The camera of a racing quadcopter hangs between the side walls of its canopy, held by one of these on each side. The pilot sets its tilt by hand, and it must stay there in flight.

Measure outward from the camera's side face, on the tilt axis. The camera weighs 4.5 g and has an M2 thread there, 2.8 mm deep. The canopy wall lies from 5.0 to 6.5 mm. It has a window 9.1 mm long and 10.1 mm high, whose middle is 1.25 mm forward of the axis. The part goes in from outside, and an M2 x 7 screw with a locking patch follows it into the camera. The screw's head is 3.5 mm across and 1.3 mm high and should not stand out where it can be struck.

Flight shakes the camera at up to 8.5 g, about 0.4 N, and crashes do worse. Plan for 2,000 a year.

Friction has to hold the angle, and the same part should soften knocks, so it is moulded in TPU.

The shank measures 9.5 x 10.5 mm, 0.4 mm more than the window each way. It is squeezed on entering and cannot rattle or turn; a 0.4 mm chamfer starts it. Two lips, 1.5 mm thick, reach 1.2 mm past the shank fore and aft and bear on the outside of the wall, so the screw cannot pull the block through.

The screw's head presses on a seat 5 mm from the camera. Tightened by 0.25 mm, it clamps the rubber against the camera's side, and 2.25 mm of thread is engaged. The camera then turns only against that friction. The screws turn with it, held in its threads by their locking patch; without the patch, setting the tilt would slacken one of them. The head lies in a 7.1 mm wide recess, well below the lips' outer face at 8 mm.

The shank tapers by 1 degree toward the camera, so the block leaves its mould along the screw hole.

The model, in OpenSCAD:

```openscad
// Camera block. About the tilt axis, which is x; the face on the camera is at x = 0.

$fn = 96;
eps = 0.01;

M2_CLEAR = 2.2;
CAMERA_W = 14;
// from the tilt axis
BLOCK_FRONT = -6;
BLOCK_BACK = 3.5;
BLOCK_H = 10.5;
MOUNT_DRAFT = 1;
BLOCK_SEAT = 12;
LIP_IN = 13.5;
LIP_OUT = 15;
LIP_OVER = 1.2;
LIP_W = 2.4;
LIP_R = 0.9;
SHANK_R = 0.7;
LEAD_IN = 0.4;

seat = BLOCK_SEAT - CAMERA_W / 2;
lip_in = LIP_IN - CAMERA_W / 2;
lip_out = LIP_OUT - CAMERA_W / 2;
lips = [BLOCK_FRONT - LIP_OVER + LIP_W / 2, BLOCK_BACK + LIP_OVER - LIP_W / 2];

// The modules stand on the camera's face, with z away from the camera.

// A thin slice of the shank, drawn in by inset on all sides.
module shank_slice(z, inset) {
    translate([(BLOCK_FRONT + BLOCK_BACK) / 2, 0, z])
        linear_extrude(eps)
            offset(r = SHANK_R - inset)
                square([BLOCK_BACK - BLOCK_FRONT - 2 * SHANK_R, BLOCK_H - 2 * SHANK_R], center = true);
}

// What goes through the canopy's window, with a lead-in.
module block_shank() {
    lead_z = LEAD_IN * cos(MOUNT_DRAFT);
    hull() {
        shank_slice(0, lip_in * tan(MOUNT_DRAFT) + LEAD_IN);
        shank_slice(lead_z, (lip_in - lead_z) * tan(MOUNT_DRAFT));
        shank_slice(lip_in, 0);
    }
}

// Side view of a lip, w wide, with its outer corners rounded and its foot square.
module lip_profile(w) {
    h = lip_out - lip_in;
    intersection() {
        translate([-w / 2, 0])
            square([w, h]);
        translate([LIP_R - w / 2, -LIP_R])
            offset(r = LIP_R)
                square([w - 2 * LIP_R, h]);
    }
}

module lip() {
    intersection() {
        rotate([90, 0, 0])
            linear_extrude(BLOCK_H, center = true)
                lip_profile(LIP_W);
        rotate([90, 0, 90])
            linear_extrude(LIP_W, center = true)
                lip_profile(BLOCK_H);
    }
}

rotate([90, 0, 90])
    difference() {
        union() {
            block_shank();
            for (y = lips)
                translate([y, 0, lip_in])
                    lip();
        }
        // room for the screw's head
        translate([lips[0] + LIP_W / 2, -BLOCK_H, seat])
            cube([lips[1] - lips[0] - LIP_W, 2 * BLOCK_H, lip_out]);
        translate([0, 0, -1])
            cylinder(h = seat + 2, d = M2_CLEAR);
    }
```
